- Clamps the outer rings of a pair of thrust bearings in their housing, so that a ball screw has no end play.
- It sits in a chamber 68 across. In the chamber's floor is the 47 mm bearing seat, with the first ring 2 below the floor. The pair can be 0.24 narrow.
- Only the ring outside 38.4 diameter may be touched; the seal lies within.
- Four M5 screws come up through the floor on a 58 circle and stand out 8.5.
- A 32 mm lock nut turns on the axis, from 6 above the floor upward.
- A coupling begins 19.5 above the floor.
- Thrust on the rings: up to 4.8 kN, when the axis hits its stops.
- 400 a year, dry and indoors.

The cap has to press on the rings, never on the housing. Its spigot is therefore 2.5 long against a 2 mm recess, which leaves 0.5 under the flange. With the narrowest pair 0.26 is still open, so the screws always clamp.

It is a round part, turned from C45 with spigot, flange and bore in one chucking. The screws arrive from the far side, so the cap itself is the nut: 8 mm of steel gives M5 a full thread, and each screw carries 4.8 / 4 = 1.2 kN of thrust.

The spigot is 46.9 across, an easy fit in the seat. The 39 mm bore stays outside the seal and leaves 3.5 round the lock nut. A 67 mm flange clears the chamber by 0.5 all round.

The model, in FreeCAD:

```python
"""Bearing cap, drawn upside down: z runs into the bearing seat, from 0.5 above the chamber's floor.

The flange lies below z = 0; the spigot above it presses on the outer rings.
"""

import FreeCAD as App
import Part
from FreeCAD import Vector

LEAD_IN = 0.5  # chamfer of the turned edges
LIP_D = 39
CAP_D, CAP_T, CAP_SPIGOT, CAP_SPIGOT_D, CAP_PCD = 67, 8, 2.5, 46.9, 58
CAP_HOLES = [(i * CAP_PCD / 8**0.5, j * CAP_PCD / 8**0.5) for i in (-1, 1) for j in (-1, 1)]  # M5

flange = Part.makeCylinder(CAP_D / 2, CAP_T, Vector(0, 0, -CAP_T))
spigot = Part.makeCylinder(CAP_SPIGOT_D / 2, CAP_SPIGOT)
bore = Part.makeCylinder(LIP_D / 2, CAP_T + CAP_SPIGOT + 2, Vector(0, 0, -CAP_T - 1))
cap = flange.fuse(spigot).removeSplitter().cut(bore)

# every turned edge but the root of the spigot
circles = [e for e in cap.Edges if isinstance(e.Curve, Part.Circle)]
turned = [
    e for e in circles
    if abs(e.Curve.Center.z) > 1e-4 or e.Curve.Radius > CAP_SPIGOT_D / 2 + 1e-4
]
cap = cap.makeChamfer(LEAD_IN, turned)

holes = [Part.makeCylinder(5 / 2, CAP_T + 2, Vector(x, y, -CAP_T - 1)) for x, y in CAP_HOLES]
cap = cap.cut(holes)

result = cap
Part.show(result)
```
